Design the seat for a sprung castor under a 1.2 t pallet stacker, 600 a year. Take the castor's swivel axis as datum. The chassis side wall stands 114 mm outboard of it and the front bulkhead 125 behind it; both are steel and can be welded to. The castor's flange is 135 x 170, with four M10 screws at 105 across and 140 along. They come from below, 30 long, through 6 of flange and up to 9.1 of shims, and nobody can reach a nut from above. The wheel pushes up with as much as 4.4 kN, 30 off the axis in any direction. The drive unit turns within 160 of a point that lies 255 inboard and 85 in front. Indoor use, painted.

Two walls meet beside the castor, so a flat plate welded into their corner is enough, without ribs. It is laser-cut from S355, 184 x 215.

The thickness of 15.9 serves two needs. With the full shim pack, a 30 mm screw still reaches 14.9 into the plate, so the four holes are tapped M10 and need no nuts. The second need is bending. If the side wall alone held the plate, 4.4 kN at 114 + 30 mm would give 634 Nm over a section 215 wide, or 70 MPa. The weld to the bulkhead lowers that.

Inboard the plate ends 70 from the swivel axis, just past the castor's flange and about 185 from the drive unit's centre. Its one free corner is rounded to 15. The threads are masked when the welded chassis is painted.

The part in CadQuery (millimetres):

```python
"""Castor deck."""

import cadquery as cq

T16 = 15.88
DRIVE_SIDE_X = 369
FRONT_WALL_Y = 425
CASTOR_X = 255
CASTOR_Y = 300
CASTOR_BOLTS = [(u, v) for u in (-52.5, 52.5) for v in (-70, 70)]

x, y = DRIVE_SIDE_X - CASTOR_X, FRONT_WALL_Y - CASTOR_Y

result = (
    cq.Workplane("XY")
    .polyline([(-70, -90), (x, -90), (x, y), (-70, y)])
    .close()
    .extrude(T16)
    .edges("|Z")
    .edges("<X")
    .edges("<Y")
    .fillet(15)
    .faces(">Z")
    .workplane(origin=(0, 0, T16))
    .pushPoints(CASTOR_BOLTS)
    .hole(10)
)
```
